When a robot vacuum docks, its dust port must join the station's suction nozzle airtight, with only the robot's own push behind it. Distances are in mm forward from the nozzle's face.

1. The nozzle has a rim to carry the seal: 62.4 × 26.4 outside, corner radius 4, from 0 to 3.
2. The docked robot's bin stands at 7.6 to 7.9, leaning slightly. It is flat for 30.7 to each side of the middle, then curves back on a radius of 169.
3. Inside the rim a flap 43 wide and 23 high swings out of the bin and must stay free.
4. The station draws air inward through the nozzle.
5. The seal must allow for a robot that stops up to 1 mm short, must not push it away, and must survive several dockings a day in dust.
6. It is fitted and replaced by hand, without glue.

60,000 a year.

A foam ring would need a firm push, and the robot has little to give. A thin silicone lip seals with hardly any force.

- The sleeve is moulded 0.25 per side smaller than the rim, so it grips by stretch and needs no glue. Its wall is 1.35.
- From 6.4 on, a 0.8 mm lip flares outward by 25 degrees and ends at 9.6. It overlaps the flat of the bin by 1.7 to 2.0, so a robot 1 mm short still touches it.
- Because it flares outward, the outside air presses it onto the bin when the station sucks.
- The lip's ends lie 33.8 from the middle, where the bin has curved back by about 0.6. The overlap covers that together with a full 1 mm shortfall, and at least 0.1 of it is left there. The ends of a lip that stopped at 9 would then stand up to 0.4 off the bin.
- Beyond the rim 3.4 mm of sleeve stands free. Whether its long sides draw in under suction has to be tested.

CAD program (CadQuery, mm):

```python
"""Nozzle seal. A sleeve on the port's rim; its thin lip spreads on the docked robot's bin.
The nozzle's face lies at y = -64, and forward is toward -y; z is the height above the floor, with the rim's middle at 44."""

import cadquery as cq

BIN_Y = (40, 166.5)
PORT_Z = 42
TOWER_Y = 272
NOZZLE_Y = -64
DOCKED = 34
NOZZLE_LIP_Y = BIN_Y[1] + DOCKED - TOWER_Y - 2.1  # the lip's ends reach the curved bin even if the robot stops 1 short
FUNNEL_X = 29


def port_rim(grow, y):
    outline = (
        cq.Sketch()
        .rect(2 * (FUNNEL_X + 2.2 + grow), 26.4 + 2 * grow)
        .vertices()
        .fillet(4 + grow)
        .reset()
    )
    return cq.Workplane("XZ", origin=(0, y, PORT_Z + 2)).placeSketch(outline)


root = NOZZLE_LIP_Y + 3.2
sleeve = NOZZLE_Y - root
lip = root - NOZZLE_LIP_Y

seal = (
    port_rim(1.1, NOZZLE_Y).extrude(sleeve)
    .union(port_rim(1.1, root).extrude(lip, taper=-25))
    .cut(port_rim(-0.25, NOZZLE_Y).extrude(sleeve))
    .cut(port_rim(0.2, root).extrude(lip, taper=-25))
)

result = seal
```
